Design the foot of a bench-top robot arm, 500 a year. Datum: table face and upright axis.

- Table: four M6 bolts on Ø110 at 45°, 135°, 225° and 315°; two 6 mm dowels on Ø112 at 90° and 270°. Under each bolt head a round-ended steel seat, 10 × 19 × 5, is glued to the foot, its 10 mm along the radius and its inner corners trimmed to an arc of R11.7 centred 61 from the axis. Stay within Ø150.
- Top: the first joint's steel flange, Ø72 h7 and 9 high, ends level with your rim at 80 mm. It has 24 radial M3 threads, 4.3 below the rim, the first at 7.5°. Six Ø3 pins stand 3.5 proud of its underside on Ø65, at 15°, 90°, 150°, 210°, 270° and 330°. Cables come down its middle.
- Underneath: a closing plate Ø99.4 × 3 with four M3 screws on Ø90, the first at 65°, and an O-ring 82 × 1.5. It carries a 44 × 54 board.
- Side: M12 power and M8 bus sockets at 0° and 24°.

The joint turns with up to 113 N m and tilts the foot as hard. IP54, white.

The foot is round, so I turn it from heavy 6061 tube and mill only the bolt pockets and ports; white paint follows. It flares from Ø88 at the neck to Ø128. Tilting over the foot's edge, 113 N m pulls about 113 / 0.103 / 2 = 550 N on each far bolt, which is little for M6. The 24 mm pockets take the steel seats and leave 19 mm of aluminium under them, so the bolts clamp 19 + 5 = 24 mm.

The top socket is Ø72 and 9 deep, with a 7 mm wall for the countersunk screws. A rebate 1 mm deep round it leaves room for a band over the screw heads, for IP54. The pin holes are Ø3.1, so that any flange enters.

The floor recess is 3.3 deep and keeps the 3 mm plate off the table. The O-ring is squeezed from 1.5 to 1.2 and lies inside the screws.

Both ports sit low, at 10.5 mm. The power port so leaves only 0.5 mm of metal above the O-ring recess, which needs care in drilling.

The model, in CadQuery:

```python
"""Base."""

import math
import cadquery as cq

SHOULDER_HEIGHT = 140
CORD, CORD_GROOVE = 1.5, 1.2  # the floor's O-ring, squeezed by a fifth
EDGE = 0.3
LEAD_IN = 0.6
PITCH = {3: 0.5, 8: 1, 12: 1}
CLEARANCE = {3: 3.4, 6: 6.6}
COUNTERSINK = 7.3
MOUTH_6 = 6 + 2 * EDGE  # the broken edge of a 6 mm hole or an M6 thread
DOWEL, DOWEL_LENGTH, DOWEL_PLAY = 3, 8, 0.1  # the play lets any output flange's pins enter any link
REAM_STOCK, REAM_RUN = 0.2, 0.6  # a reamed hole is drilled smaller and deeper by these
SOCKET_DEPTH, SOCKET_FLOOR, LINK_SCREW_Z = 9, 7, -4.3  # takes an output flange
BAND_THICKNESS = 1


class JointSize:
    """The sizes of one joint module and its housing."""

    def __init__(self, radius, branch_z, link_screws, link_pins):
        self.branch_z = branch_z
        self.link_screws = link_screws
        self.link_pins = link_pins
        self.branch = radius - 1
        self.rebate = self.branch - BAND_THICKNESS
        self.socket = radius - 9
        self.dowel_at = self.socket - 3.5
        self.passage = self.socket - 7


ARM = JointSize(radius=45, branch_z=60, link_screws=24, link_pins=(90, 150, 210, 270, 330, 15))
BASE_HEIGHT = SHOULDER_HEIGHT - ARM.branch_z
FOOT_RADIUS, FOOT_HEIGHT, FLARE_TOP = 64, 10, 66
BASE_ROOM, FLOOR_O_RING = 40, 82
BOLT_CIRCLE, BOLT_ANGLES = 55, (45, 135, 225, 315)
POCKET_AT, POCKET_DIAMETER, POCKET_FLOOR = 61, 24, 19
PORT_Z, PORT_FACE, BUS_ANGLE = 10.5, 60.5, 24
FLOOR_RADIUS = 50
FLOOR_RECESS = 3.3
FLOOR_CIRCLE = 45


def spaced(count, first=0):
    return [first + 360 * k / count for k in range(count)]


def polar(r, angle):
    return r * math.cos(math.radians(angle)), r * math.sin(math.radians(angle))


def tapped(thread, depth):
    pitch = PITCH[thread]
    return [(thread - pitch, depth + 3 * pitch), (thread, depth)]


def reamed(diameter, depth):
    return [(diameter, depth), (diameter - REAM_STOCK, depth + REAM_RUN)]


def mouths(r, angles, z, way):
    """Where each hole begins, with z pointing out of it."""
    axis, turn = {1: ((1, 0, 0), 180), -1: ((1, 0, 0), 0), 0: ((0, 1, 0), 90)}[way]
    return [cq.Location((0, 0, 0), (0, 0, 1), angle) * cq.Location((r, 0, z), axis, turn) for angle in angles]


def drills(r, angles, z, way, steps, sink=0):
    """Stepped cutters, each step a diameter and a depth; way is 1 up, -1 down, 0 inward."""
    above = 0 if way else 0.1
    start = cq.Workplane("XY", origin=(0, 0, above))
    tool = cq.Workplane("XY")
    for diameter, depth in steps:
        tool = tool.union(start.circle(diameter / 2).extrude(-(depth + above)))
    if sink:
        size = sink / 2 + above
        tool = tool.union(cq.Workplane(obj=cq.Solid.makeCone(size, 0, size, cq.Vector(0, 0, above), cq.Vector(0, 0, -1))))
    return cq.Workplane("XY").pushPoints(mouths(r, angles, z, way)).eachpoint(tool.val())


def corners(profile):
    """A closed profile of (r, z) or (r, z, chamfer) as plain points."""
    points = []
    for before, here, after in zip(profile[-1:] + profile[:-1], profile, profile[1:] + profile[:1]):
        if len(here) == 2:
            points.append(here)
            continue
        for other in (before, after):
            share = here[2] / math.dist(other[:2], here[:2])
            points.append((here[0] + (other[0] - here[0]) * share, here[1] + (other[1] - here[1]) * share))
    return points


floor, groove = BASE_HEIGHT - SOCKET_DEPTH, FLOOR_O_RING / 2 + CORD
base_profile = [
    (BASE_ROOM, FLOOR_RECESS + CORD_GROOVE, EDGE),
    (groove, FLOOR_RECESS + CORD_GROOVE),
    (groove, FLOOR_RECESS),
    (FLOOR_RADIUS, FLOOR_RECESS),
    (FLOOR_RADIUS, 0, EDGE),
    (FOOT_RADIUS, 0, LEAD_IN),
    (FOOT_RADIUS, FOOT_HEIGHT),
    (ARM.branch, FLARE_TOP),
    (ARM.branch, floor),
    (ARM.rebate, floor),
    (ARM.rebate, BASE_HEIGHT, EDGE),
    (ARM.socket, BASE_HEIGHT, LEAD_IN),
    (ARM.socket, floor),
    (ARM.passage, floor, EDGE),
    (ARM.passage, floor - SOCKET_FLOOR),
    (BASE_ROOM - 3, floor - SOCKET_FLOOR),
    (BASE_ROOM, floor - SOCKET_FLOOR - 8),
]
base = cq.Workplane("XZ").polyline(corners(base_profile)).close().revolve(360, (0, 0, 0), (0, 1, 0))

pockets = (
    cq.Workplane("XY", origin=(0, 0, POCKET_FLOOR))
    .pushPoints([polar(POCKET_AT, angle) for angle in BOLT_ANGLES])
    .circle(POCKET_DIAMETER / 2)
    .extrude(BASE_HEIGHT)
)
base = base.cut(pockets)

# table bolts, table dowels and floor screws
base = base.cut(drills(BOLT_CIRCLE, BOLT_ANGLES, 0, 1, [(CLEARANCE[6], POCKET_FLOOR + 0.5)], sink=CLEARANCE[6] + 2 * EDGE))
base = base.cut(drills(BOLT_CIRCLE + 1, (90, 270), 0, 1, reamed(6, 8), sink=MOUTH_6))
base = base.cut(drills(FLOOR_CIRCLE, spaced(4, 65), FLOOR_RECESS, 1, tapped(3, 8.5)))

# power inlet and bus socket
wall = FOOT_RADIUS - BASE_ROOM + 2
base = base.cut(drills(FOOT_RADIUS, [0], PORT_Z, 0, [(12 - PITCH[12], wall), (12, 14), (17, FOOT_RADIUS - PORT_FACE)]))
base = base.cut(drills(FOOT_RADIUS, [BUS_ANGLE], PORT_Z, 0, [(8 - PITCH[8], wall), (8, 13), (13, FOOT_RADIUS - PORT_FACE - 1.5)]))

# The screws, tightened to 2 N m, clamp the flange's rim and hold it by their cones.
# The hardened pins clock the link, one way only, and back the screws up in a crash.
base = base.cut(drills(ARM.rebate, spaced(ARM.link_screws, 180 / ARM.link_screws), BASE_HEIGHT + LINK_SCREW_Z, 0, [(CLEARANCE[3], 9)], sink=COUNTERSINK))
base = base.cut(drills(ARM.dowel_at, ARM.link_pins, floor, -1, reamed(DOWEL + DOWEL_PLAY, DOWEL_LENGTH / 2)))

result = base
```
